- Top layer of an RC steering servo: closes the gear room, holds the output's upper bearing and mounts the servo.
- Datum: case centre, chassis face z = 0; x toward the output.
- Chassis: four grommets, 47.4 x 10 mm pattern, 4.7 mm seats.
- Layer below: 39 x 20 mm, joint at z -5.1, 0.5 mm O-ring cord between. Its tabs rise 0.9 mm inside the skirt to locate it, outer faces 1.25 mm in from the outline.
- Four 2 mm thread-forming screws from below at x ±17.2, y ±7.7, ending at z 1.
- Bearing 10 x 3 mm at x 9.5, z 4.8 to 7.8, 158 N; a 6 mm sealed shaft passes out.
- Two bushes, 3.5 x 2 mm, at x -1 and -10, from z 4.8; up to 135 N.
- A shaft lug, 3 mm wide, 8.1 mm radius, z 1.7 to 4.5, must stop 90° either side of +x at 1.27 N m.
- Gears beside the stops, to be cleared: 14.2 mm across at x -1, z 2.3 to 4.4; 16.6 mm across at x 9.5, z -1.9 to 1.7.
- Arm sweeps above z 9.5; its rod pulls 64 N at z 13.1.
- Label, 8.2 x 13.6 mm, glued on the roof at x -7.9, z 7.9.
- Grit, splashes; 20,000 a year.

Bearing seat, bush seats, stops and ears must hold their places relative to each other, so they are one moulding in glass-filled nylon. The rod's load then passes from bearing to chassis inside one part.

The rod tips the servo with 64 x 13.1 = 838 N mm. Over hole rows 10 mm apart that is 42 N per hole. At the case wall, 4.2 mm away, a 2.2 mm ear with 9 mm of width per hole sees about 24 MPa. A 1.1 mm gusset stiffens each ear. The holes open outward through 3.6 mm slots, so grommets push in from the end.

The stops are solid blocks tied to wall and ceiling, because stall puts just over 30 MPa on them. A 1.2 mm wall surrounds the bearing, and a rib joins the bush seats to it. Screw pilots are 1.7 mm. The mould parts under the ears, and everything inside draws downward with 0.5° of draft on the skirt.

CAD program (CadQuery, mm):

```python
"""Gear cover. Here z = 0 is the servo's base, 28 mm below the chassis face; x and y are as in the brief."""

import math
import cadquery as cq

LENGTH, WIDTH, HEIGHT = 39, 20, 37.4
CORNER_R = 1.4
WALL = 1.2
DRAFT = 0.5
LEAD_IN = 0.3
ROOT_R = 0.4  # inside corners of the mouldings
COVER_Z = 22.9
SEAL_CORD, SEAL_GAP = 0.5, 0.4  # O-ring under the gear cover: it keeps grease in and grit out; the case is not watertight
SCREW_X, SCREW_Y = 17.2, 7.7
SCREW_L = 28
SCREW_PILOT = 1.7
SCREW_BOSS_D = 3.8
CORNERS = [(sx * SCREW_X, sy * SCREW_Y) for sx in (1, -1) for sy in (1, -1)]
OUT_X = 9.5
LAST_CENTRES, FIRST_CENTRES = 10.5, 9
MID_X = OUT_X - LAST_CENTRES
MOTOR_X = MID_X - FIRST_CENTRES
EAR_Z, EAR_T, EAR_TIP, EAR_R = 28, 2.2, 26.6, 1.5
EAR_ROOT_W, EAR_TIP_W = 18.6, 17.6
MOUNT_X, MOUNT_Y, MOUNT_D, MOUNT_SLOT = 47.4, 10, 4.7, 3.6  # standard servo mount, for four grommets
SLOT_BLEND_R, EAR_EDGE_R = 0.5, 0.2
GUSSET_T, GUSSET_ROOT, GUSSET_TIP, GUSSET_NOSE_R = 1.1, 2.9, 0.7, 0.5
SHOULDER_Z = EAR_Z + EAR_T
STEP_Z, STEP_IN = 31.1, 0.5
ROOF_Z, ROOF_W, ROOF_END, ROOF_LEAN, ROOF_EDGE_R = 35.9, 17.7, -18.9, 2, 0.25
SHELF_Z, RAMP_FOOT, RAMP_TOP = 33.3, -15.9, -13.9
FACET_Y, FACET_END, ROOF_ROOT = 7.9, 12, 8.5
TOWER_FOOT_D, TOWER_TOP_D, TOWER_EDGE_R = 19.8, 19.2, 0.9
BOSS_D, BOSS_Z, BOSS_EDGE_R, CROWN_D = 12.8, 37.1, 0.3, 10.8
RIB_R, RIB_W, RIB_PITCH, RIB_H = 7.2, 1, 1.55, 0.2  # the curved ribs round the boss
RIB_FIELD_W, RIB_FIELD_END, RIB_BRIDGE = 13.2, -3.3, 4
BAR_X, BAR_W = -12.9, 1
ROOM_Z, CEILING_Z, TOWER_ROOM_D = 29.8, 34.8, 17.2
SHAFT_HOLE = 6.1  # round the output journal
SEAT_Z, SEAT_TOP = 33, 36  # the upper bearing's seat, which leaves the output 0.2 of end play
STOP_L, STOP_Z = 4, 30.2
SPINE_T, SPINE_H = 0.9, 1.4  # rib between the bush seats
RECESS_Z = 1
STAGES = {
    1: (0.3, 10, 50, 0.4, 0.03),
    2: (0.3, 13, 47, 0.3, 0.03),
    3: (0.3, 14, 46, 0.3, 0.03),
    4: (0.5, 10, 32, 0.4, 0.03),
}
BUSH_L = 2
BUSH_SEAT_D = 3.46
BUSH_BOSS_D = 5.8
BEARING_D = 10
RING_T = 0.5
RING_RELIEF = 0.2
LUG_W = 3


def tan(degrees):
    return math.tan(math.radians(degrees))


def level(z, x=0):
    """A level workplane at height z."""
    return cq.Workplane("XY", origin=(x, 0, z))


def outline(inset, z):
    """The case's plan at height z, drawn in by inset."""
    plan = cq.Sketch().rect(LENGTH - 2 * inset, WIDTH - 2 * inset).vertices().fillet(max(CORNER_R - inset, 0.9))
    return level(z).placeSketch(plan)


def corner_blocks(reach, z):
    """The four corners round the case screws, reaching so far inward from each screw."""
    centres = [(x + math.copysign(reach, x), y + math.copysign(reach, y)) for x, y in CORNERS]
    plan = cq.Sketch().push(centres).rect(4 * reach, 4 * reach).reset().vertices().fillet(reach)
    return level(z).placeSketch(plan)


def turned(points, x=0, y=0, z=0):
    """A solid of revolution about the upright axis through x, y, from (radius, height) corners."""
    return cq.Workplane("XZ").polyline(points).close().revolve(360, (0, 0), (0, 1)).translate((x, y, z))


def seat(d, depth, x, y, z, lead=LEAD_IN):
    """A round seat with a lead-in, its mouth at z; a negative depth goes down."""
    way = math.copysign(1, depth)
    return turned([(0, 0), (d / 2 + lead * tan(30), 0), (d / 2, way * lead), (d / 2, depth), (0, depth)], x, y, z)


def flank(side):
    return cq.Plane((0, side * ROOF_W / 2, STEP_Z), (1, 0, 0), (0, side, tan(ROOF_LEAN)))


def facet(side):
    """The long three-cornered facet that runs from the ramp to nothing at the tower."""
    foot, tip = (cq.Vector(x, side * (ROOF_W / 2 - (z - STEP_Z) * tan(ROOF_LEAN)), z) for x, z in ((RAMP_FOOT, SHELF_Z), (FACET_END, ROOF_Z)))
    top = cq.Vector(RAMP_TOP, side * FACET_Y, ROOF_Z)
    return cq.Plane(foot, tip - foot, (top - foot).cross(tip - foot) * side)


def roof(inset, base):
    """The raised roof with its ramp, facets and shelf; drawn in by inset, it is the room under it."""
    slope = (RAMP_TOP - RAMP_FOOT) / (ROOF_Z - SHELF_Z)
    ramp_top, end, root = RAMP_TOP + inset * tan(25), ROOF_END + inset, OUT_X if inset else ROOF_ROOT
    ramp = [(ramp_top - slope * (ROOF_Z - inset - base), base), (root, base), (root, ROOF_Z - inset), (ramp_top, ROOF_Z - inset)]
    shelf = [(end - (STEP_Z - base) * tan(ROOF_LEAN), base), (RAMP_TOP, base), (RAMP_TOP, SHELF_Z - inset), (end + (SHELF_Z - inset - STEP_Z) * tan(ROOF_LEAN), SHELF_Z - inset)]
    blocks = []
    for corners, faces in ((ramp, (flank, facet)), (shelf, (flank,))):
        block = cq.Workplane("XZ").polyline(corners).close().extrude(WIDTH / 2, both=True)
        for face in faces:
            for side in (1, -1):
                waste = cq.Workplane(face(side)).workplane(offset=-inset).rect(4 * LENGTH, 4 * LENGTH).extrude(WIDTH)
                block = block.cut(waste)
        blocks.append(
            block.edges()
            .filter(lambda e: e.Center().z > base + 0.01 and e.Center().x < corners[1][0] - 0.01)
            .fillet(ROOF_EDGE_R)
        )
    return blocks[0].union(blocks[1])


def roof_ribs():
    """Curved ribs round the boss, bridged on the centre line, with corner fields, and the bar beyond the label."""
    radii = [RIB_R + k * RIB_PITCH for k in range(5)]
    boss = level(ROOF_Z, OUT_X)
    field_l = OUT_X - RIB_FIELD_END
    ribs = (
        level(ROOF_Z, RIB_FIELD_END + field_l / 2)
        .rect(field_l, RIB_FIELD_W)
        .extrude(RIB_H)
        .cut(boss.circle(radii[-1]).extrude(RIB_H))
    )
    for r in radii[1:-1]:
        ribs = ribs.union(boss.circle(r + RIB_W).circle(r).extrude(RIB_H))
    bridge = boss.center(-radii[2] - RIB_W / 2, 0).rect(2 * RIB_PITCH, RIB_BRIDGE).extrude(RIB_H)
    beyond = level(ROOF_Z, OUT_X + WIDTH / 2).rect(WIDTH, 2 * WIDTH).extrude(RIB_H)
    field = level(ROOF_Z, RIB_FIELD_END - RIB_H + LENGTH / 2).rect(LENGTH, RIB_FIELD_W).extrude(RIB_H)
    return (
        ribs.union(bridge)
        .cut(beyond)
        .union(level(ROOF_Z, OUT_X).circle(RIB_R + RIB_W).circle(RIB_R).extrude(RIB_H))
        .intersect(field)
        .union(level(ROOF_Z, BAR_X).rect(BAR_W, RIB_FIELD_W).extrude(RIB_H))
    )


def cover_room():
    """The room under the gear cover, before its bosses."""
    tower = (
        level(ROOM_Z, OUT_X)
        .circle(TOWER_ROOM_D / 2)
        .extrude(CEILING_Z - ROOM_Z, taper=ROOF_LEAN)
        .edges(">Z")
        .fillet(ROOT_R)
    )
    return (
        outline(WALL, COVER_Z)
        .extrude(ROOM_Z - COVER_Z, taper=DRAFT)
        .union(roof(ROOF_Z - CEILING_Z, ROOM_Z))
        .union(tower)
    )


def cover_holes():
    """Bearing seat with the shaft's hole, bush seats and screw pilots."""
    top, relief_r = SEAT_TOP, BEARING_D / 2 - RING_T - RING_RELIEF
    holes = seat(BEARING_D, SEAT_TOP - SEAT_Z, OUT_X, 0, SEAT_Z).union(
        turned([(0, top), (relief_r, top), (relief_r, top + RING_RELIEF), (SHAFT_HOLE / 2 + 0.1, top + RING_RELIEF),
                (SHAFT_HOLE / 2, top + RING_RELIEF + LEAD_IN), (SHAFT_HOLE / 2, HEIGHT), (0, HEIGHT)], OUT_X)
    )
    for x in (MID_X, MOTOR_X):
        holes = holes.union(seat(BUSH_SEAT_D, BUSH_L - RING_RELIEF, x, 0, CEILING_Z - BUSH_L + RING_RELIEF))
    for x, y in CORNERS:
        holes = holes.union(seat(SCREW_PILOT, RECESS_Z + SCREW_L + 0.6 - COVER_Z, x, y, COVER_Z))
    return holes


def stops():
    """Two buttresses, tied to walls and ceiling, which the lug meets with the outer part of its flank."""
    height = CEILING_Z - STOP_Z
    x = OUT_X - LUG_W / 2 - STOP_L / 2
    y = BEARING_D / 2 - RING_T + WIDTH / 4
    return (
        level(STOP_Z)
        .pushPoints([(x, y), (x, -y)])
        .rect(STOP_L, WIDTH / 2)
        .extrude(height)
        .cut(level(STOP_Z, OUT_X).circle(BEARING_D / 2 + RING_RELIEF).extrude(height))
        .cut(level(STOP_Z, MID_X).circle(tip_d(wheel_of(3)) / 2 + LEAD_IN).extrude(height))
    )


def ear():
    """A mounting ear with two open holes and a gusset."""
    root = LENGTH / 2 - WALL
    throat = MOUNT_X / 2 + math.sqrt(MOUNT_D ** 2 - MOUNT_SLOT ** 2) / 2
    holes = (
        level(EAR_Z)
        .pushPoints([(MOUNT_X / 2, MOUNT_Y / 2), (MOUNT_X / 2, -MOUNT_Y / 2)])
        .circle(MOUNT_D / 2)
        .extrude(EAR_T)
    )
    slots = (
        level(EAR_Z)
        .pushPoints([((MOUNT_X + MOUNT_D) / 2, MOUNT_Y / 2), ((MOUNT_X + MOUNT_D) / 2, -MOUNT_Y / 2)])
        .rect(MOUNT_D, MOUNT_SLOT)
        .extrude(EAR_T)
    )
    body = (
        level(EAR_Z)
        .polyline([(root, -EAR_ROOT_W / 2), (EAR_TIP, -EAR_TIP_W / 2), (EAR_TIP, EAR_TIP_W / 2), (root, EAR_ROOT_W / 2)])
        .close()
        .extrude(EAR_T)
        .edges("|Z and >X")
        .fillet(EAR_R)
        .cut(holes)
        .cut(slots)
    )
    body = body.edges("|Z").filter(lambda e: abs(e.Center().x - throat) < 0.001).fillet(SLOT_BLEND_R)
    body = body.edges(">Z").filter(lambda e: e.Center().x > root + 0.01).fillet(EAR_EDGE_R)
    gusset = (
        cq.Workplane("XZ")
        .polyline([(root, EAR_Z), (EAR_TIP, EAR_Z), (EAR_TIP, SHOULDER_Z + GUSSET_TIP), (LENGTH / 2, SHOULDER_Z + GUSSET_ROOT), (root, SHOULDER_Z + GUSSET_ROOT)])
        .close()
        .extrude(GUSSET_T / 2, both=True)
        .faces(">X")
        .edges(">Z")
        .fillet(GUSSET_NOSE_R)
    )
    return body.union(gusset)


def make_gear_cover():
    # skirt, with the spigot for the case seal, and the low step on its shoulder
    step = (
        outline(STEP_IN, SHOULDER_Z)
        .extrude(STEP_Z - SHOULDER_Z, taper=ROOF_LEAN)
        .edges(">Z")
        .fillet(ROOF_EDGE_R)
    )
    cover = (
        outline(0, EAR_Z)
        .extrude(EAR_T, taper=DRAFT)
        .union(outline(0, EAR_Z).extrude(COVER_Z + SEAL_GAP - EAR_Z, taper=DRAFT))
        .union(outline(SEAL_CORD, COVER_Z).extrude(SEAL_GAP))
        .union(step)
    )
    # roof, tower and bearing boss
    tower = (
        turned([(0, SHOULDER_Z), (TOWER_FOOT_D / 2, SHOULDER_Z), (TOWER_TOP_D / 2, ROOF_Z), (BOSS_D / 2, ROOF_Z), (BOSS_D / 2 - 0.05, BOSS_Z),
                (CROWN_D / 2, BOSS_Z), (CROWN_D / 2, HEIGHT), (0, HEIGHT)], OUT_X)
        .edges(cq.selectors.RadiusNthSelector(1))
        .fillet(BOSS_EDGE_R)
        .edges(cq.selectors.RadiusNthSelector(-2))
        .fillet(TOWER_EDGE_R)
    )
    cover = cover.union(roof(0, SHOULDER_Z)).union(tower).union(roof_ribs())
    # mounting ears
    cover = cover.union(ear()).union(ear().rotate((0, 0, 0), (0, 0, 1), 180))
    # inside: screw bosses, bearing and bush seats and the two travel stops
    room = (
        cover_room()
        .cut(corner_blocks(SCREW_BOSS_D / 2, COVER_Z).extrude(CEILING_Z - COVER_Z, taper=-DRAFT))
        .cut(level(SEAT_Z, OUT_X).circle(BEARING_D / 2 + WALL).extrude(CEILING_Z - SEAT_Z))
        .cut(level(CEILING_Z).pushPoints([(MID_X, 0), (MOTOR_X, 0)]).circle(BUSH_BOSS_D / 2).extrude(RING_RELIEF - BUSH_L))
        .cut(level(CEILING_Z, (OUT_X + MOTOR_X) / 2).rect(OUT_X - MOTOR_X, SPINE_T).extrude(-SPINE_H))
        .cut(stops())
    )
    return cover.cut(room).cut(cover_holes())


def wheel_of(stage):
    module, _, teeth, shift, backlash = STAGES[stage]
    return module, teeth, -shift, backlash


def tip_d(gear):
    module, teeth, shift, _ = gear
    return module * (teeth + 2 + 2 * shift)


result = make_gear_cover()
```
